This tray closes a mains power strip from below and stands on the floor or hangs on a wall. Datum: middle of the socket row, z up from the underside.

- Meets a cover at z = 10; outline 327 × 53 mm, x = −149 to 178, with a finger hollow of 8.5 mm radius at x = −147. The cover's rebate is 1.4 mm high behind a 1 mm skirt.
- Backs live contacts that reach down to z = 2.3; must pass the 125 °C ball-pressure test, V-0.
- Near the floor the two poles lie within y = ±6.3, and come within 3.4 mm of each other at x = 0, ±44, ±88. The earth bar runs at y = 10 to 14.2, and its 8 mm wide clips cross the floor at x = ±22, ±66, ±110.
- Six insulating feet stand at z = 2.2, at x = ±22, ±66, ±110, each pressing with up to 50 N.
- Clamps a contact unit and the cover at z = 15.3 with ST2.9 × 13 screws at x = −132, −44, 44, 160, y = ±19; heads 5.5 mm.
- Backs a switch whose rear is at z = 20, x = 148.6, and reaches to y = ±11.1. The cover's two hooks that hold it, 5 mm wide and 1.5 mm thick, hang just beyond its ends, down to z = 18.2.
- Closes the cord opening below an 11.2 mm sleeve at z = 20. The opening is 14 mm wide at z = 10, and each side leans in by 2°.
- Hangs on 3 mm screws with heads up to 6 mm.
- Quantity: 200,000 a year.

PC V0 is chosen because the tray backs live metal and must bear the ball-pressure test. It is injection-moulded with 2.2 mm walls, parted at z = 10; at the hanging lug the parting steps down to the lug's top at z = 2.6. That wall puts the floor exactly under the six feet, so a push passes through it into the table.

Eight hollow towers rise to z = 15.3. Their 6 mm pockets sink the screw heads to z = 13.3, which leaves a 2 mm seat and lets a short 13 mm screw reach the cover. At z = 2.2 a full round tower would reach y = 23.5 and stand out of the rounded skin by about 0.4 mm, so the towers' feet are trimmed to end inside the wall. That leaves about 0.9 mm between pocket and skin at this height. Two U-shaped posts stop 0.2 mm short of the switch and take the push of a finger on the rocker.

Ribs 3.5 mm high part the contacts on the floor. A lip 1.2 mm high enters the cover's rebate, and a tongue fills the cord opening under the sleeve.

For hanging, a 2.6 mm thick lug at the tail has a 6.6 mm hole running into a 3.5 mm slot. A ledge in the nose hollow takes the second screw, with two ribs beneath it.

CAD program (CadQuery, mm):

```python
"""Base."""

import math
import cadquery as cq

WALL, BASE_WALL, RIB, BASE_RIB, DRAFT, RIB_DRAFT, PLAY = 2, 2.2, 1.3, 1.5, 1, 0.5, 0.2
SEAM = 10
NOSE = -149
TAIL = 178
HALF = 26.5
NOSE_R, TAIL_R = 12, 15
BASE_ROWS = [(SEAM, NOSE, TAIL, HALF), (6.5, -148.3, 177.3, 25.8), (3.5, -146.7, 175.7, 24.2), (1.3, -144.5, 173.5, 22), (0, -142, 171, 19.5)]
SKIRT, LIP_H = 1, 1.2  # stepped lip at the seam
SCOOP_X, SCOOP_R, FIXING_X, FIXING_D = -147, 8.5, -145.5, 3.5
LEDGE_RIB_Y = 3  # ribs under the fixing ledge
LUG_L, LUG_W, LUG_T = 12.5, 20, 2.6  # hanging lug
KEYHOLE_X, KEYHOLE_D, KEYHOLE_RUN = TAIL + 3.8, 6.6, 4.5  # it goes over the head of a 3 mm wall screw
FLOOR_RIB_Y, FLOOR_RIB_H = 8.2, 3.5
DISH_Z = 35
COUNT, PITCH = 6, 44
SOCKETS = [PITCH * (i - (COUNT - 1) / 2) for i in range(COUNT)]
FLOOR = 28
WELL_W = 40.2
WELL_WALL = 1.7
BOX_TOP = FLOOR - WELL_WALL
SHUTTER_H = 5.3
TIP_ROOM, TIP_DROP = 2, 2.2  # free heights inside the contact unit; here they only set the height of its underside, DECK_Z
SHUTTER_Z = BOX_TOP - TIP_ROOM - SHUTTER_H
TUBE_W = 7.8
DECK = 1.5
DECK_TOP = SHUTTER_Z - TIP_DROP
DECK_Z = DECK_TOP - DECK
BARRIER_SIZE = (11.6, TUBE_W)
GRIP_X = 11
GRIP_W = 7.2
LINK_W = 5
LINK_GAP = 0.7
LINK_X = GRIP_X + GRIP_W / 2 + LINK_GAP + LINK_W / 2
BAR_L = 2 * (SOCKETS[-1] + LINK_X) + LINK_W
CLEAR = 3.3
POCKET_D = 6
SCREW_Y = 19
DECK_SCREWS = [(k * PITCH, side * SCREW_Y) for k in (-3, -1, 1) for side in (-1, 1)]  # case screws that pass through the contact unit
TAIL_SCREWS = [(160, side * SCREW_Y) for side in (-1, 1)]
SCREWS = DECK_SCREWS + TAIL_SCREWS
HEAD_Z = DECK_Z - WALL
SWITCH_X = 148.6
SWITCH_DEEP = 13
POST_Y = 9
POST_SIZE = (11.6, 6.6)
POST_WALL = 1.8
PANEL_Z = DISH_Z - WALL
CORD_Z = 20
NECK_D = 11.2
GATE_W = 14


def level(z):
    return cq.Workplane("XY", origin=(0, 0, z))


def below_seam():
    """A workplane at the seam that faces down."""
    return cq.Workplane(cq.Plane((0, 0, SEAM), (1, 0, 0), (0, 0, -1)))


def slope(angle):
    return math.tan(math.radians(angle))


def case_plan(nose, tail, half, inset):
    return (
        cq.Sketch()
        .push([((nose + tail) / 2, 0)])
        .rect(tail - nose - 2 * inset, 2 * (half - inset))
        .reset()
        .vertices("<X")
        .fillet(NOSE_R - inset)
        .reset()
        .vertices(">X")
        .fillet(TAIL_R - inset)
        .reset()
    )


def case_form(rows, inset=0):
    """The smooth body of one half of the case, or what lies inset under its skin."""
    depth = abs(rows[-1][0] - SEAM)
    plans = []
    for z, *sizes in rows:
        part = (z - SEAM) / depth  # the wall turns from upright to level
        plan = case_plan(*sizes, inset * (1 - abs(part) ** 3 / 2))
        plans.append(plan.moved(cq.Location((0, 0, z - inset * part))))
    return cq.Workplane("XY").placeSketch(*plans).loft()


def seam_plan(inset):
    """The outline at the seam, round the scoop in the nose."""
    return (
        case_plan(NOSE, TAIL, HALF, inset)
        .push([(SCOOP_X, 0)])
        .circle(SCOOP_R + inset, mode="s")
        .reset()
    )


def scoop(grow=0):
    """The finger-wide hollow in the nose, opening from the seam down to the floor."""
    radius = SCOOP_R + grow
    cone = cq.Solid.makeCone(
        radius, radius + SEAM * slope(DRAFT), SEAM, cq.Vector(SCOOP_X, 0, SEAM), cq.Vector(0, 0, -1)
    )
    return cq.Workplane(obj=cone)


def cones(points, bottom_r, top_r, z, height):
    cone = cq.Solid.makeCone(bottom_r, top_r, height, cq.Vector(0, 0, z), cq.Vector(0, 0, 1))
    return cq.Workplane("XY").pushPoints(points).eachpoint(lambda loc: cone.moved(loc))


tower_d = POCKET_D + 2 * RIB
base = case_form(BASE_ROWS)

# block that carries the hanging lug
lug_plan = cq.Sketch().push([(TAIL, 0)]).rect(2 * LUG_L, LUG_W).reset().vertices().fillet(1).reset()
base = base.union(below_seam().placeSketch(lug_plan).extrude(SEAM, taper=DRAFT))
base = base.cut(
    cq.Workplane("XZ")
    .polyline([(TAIL, SEAM), (TAIL + 0.2, LUG_T), (TAIL + LUG_L, LUG_T), (TAIL + LUG_L, SEAM)])
    .close()
    .extrude(LUG_W, both=True)
)
base = base.union(level(SEAM).placeSketch(seam_plan(SKIRT + PLAY)).extrude(LIP_H))

# the room inside
room = (
    case_form(BASE_ROWS, BASE_WALL)
    .cut(scoop(BASE_WALL))
    .union(level(SEAM).placeSketch(seam_plan(BASE_WALL)).extrude(LIP_H))
    .union(
        below_seam()
        .center(TAIL - LUG_L, 0)
        .rect(2 * (LUG_L - BASE_WALL), LUG_W - 2 * BASE_WALL)
        .extrude(SEAM - BASE_WALL, taper=DRAFT)
    )
)
base = base.cut(room)

# ledge for a fixing screw, in the scoop and hollow below
ledge_plan = case_plan(NOSE, TAIL, HALF, 0).push([(SCOOP_X, 0)]).circle(SCOOP_R - PLAY, mode="i").reset()
base = base.union(level(SEAM).placeSketch(ledge_plan).extrude(WALL))
ledge_ribs = (
    below_seam()
    .pushPoints([(SCOOP_X, -LEDGE_RIB_Y), (SCOOP_X, LEDGE_RIB_Y)])
    .rect(3 * SCOOP_R, BASE_RIB)
    .extrude(SEAM + WALL, taper=RIB_DRAFT)
)
hollow = scoop().translate((0, 0, -WALL)).union(scoop(-WALL)).cut(ledge_ribs)
base = base.cut(hollow)
base = base.cut(level(SEAM + WALL - LUG_T).center(FIXING_X, 0).circle(FIXING_D / 2).extrude(LUG_T))

# keyhole in the lug
base = base.cut(level(0).center(KEYHOLE_X, 0).circle(KEYHOLE_D / 2).extrude(LUG_T))
base = base.cut(
    level(0)
    .center(KEYHOLE_X + KEYHOLE_RUN / 2, 0)
    .slot2D(KEYHOLE_RUN + FIXING_D, FIXING_D)
    .extrude(LUG_T)
)

# tongue under the cord sleeve
tongue_h = CORD_Z - SEAM - PLAY
foot = GATE_W / 2 - PLAY
head = foot - tongue_h * slope(2 * DRAFT)
tongue = (
    cq.Workplane("YZ", origin=(TAIL, 0, 0))
    .polyline([(-foot, SEAM), (foot, SEAM), (head, SEAM + tongue_h), (-head, SEAM + tongue_h)])
    .close()
    .extrude(-WALL)
    .cut(cq.Workplane("YZ", origin=(TAIL, 0, CORD_Z)).circle(NECK_D / 2).extrude(-WALL))
    .intersect(
        cq.Workplane("XZ")
        .polyline([(TAIL - WALL, SEAM), (TAIL, SEAM), (TAIL - 0.7, CORD_Z), (TAIL - WALL + 0.2, CORD_Z)])
        .close()
        .extrude(GATE_W, both=True)
    )
)
base = base.union(tongue)

# low ribs that part the poles from each other and from the earth bar
rib_plan = (
    cq.Sketch()
    .push([(x + PITCH / 2, 0) for x in SOCKETS[:-1]])
    .rect(BASE_RIB, 2 * FLOOR_RIB_Y)
    .reset()
    .push([(0, -FLOOR_RIB_Y), (0, FLOOR_RIB_Y)])
    .rect(BAR_L, BASE_RIB)
    .reset()
    .push([(x, 0) for x in SOCKETS])
    .rect(BARRIER_SIZE[0], WELL_W, mode="s")
    .reset()
    .clean()
)
base = base.union(level(BASE_WALL).placeSketch(rib_plan).extrude(FLOOR_RIB_H, taper=RIB_DRAFT))

# U-shaped posts that back the switch, round the cover's hooks
post_plan = (
    cq.Sketch()
    .push([(SWITCH_X, POST_Y + POST_SIZE[1] / 2)])
    .rect(*POST_SIZE)
    .reset()
    .push([(SWITCH_X, POST_Y + (POST_SIZE[1] - POST_WALL) / 2)])
    .rect(POST_SIZE[0] - 2 * POST_WALL, POST_SIZE[1] - POST_WALL, mode="s")
    .reset()
)
post = (
    level(BASE_WALL)
    .placeSketch(post_plan)
    .extrude(PANEL_Z - SWITCH_DEEP - PLAY - BASE_WALL, taper=RIB_DRAFT)
)
base = base.union(post).union(post.mirror("XZ"))

# screw towers; their feet end inside the rounded wall, so that none stands out of its skin
tower_room = case_form(BASE_ROWS, BASE_WALL / 2).union(
    level(SEAM).placeSketch(seam_plan(BASE_WALL)).extrude(DECK_Z)
)
towers = cones(SCREWS, tower_d / 2 + 0.2, tower_d / 2, BASE_WALL, DECK_Z - BASE_WALL)
base = base.union(towers.combine().intersect(tower_room))
base = base.cut(level(HEAD_Z).pushPoints(SCREWS).circle(CLEAR / 2).extrude(WALL))
base = base.cut(cones(SCREWS, POCKET_D / 2 + 0.2, POCKET_D / 2, 0, HEAD_Z))

result = base
```
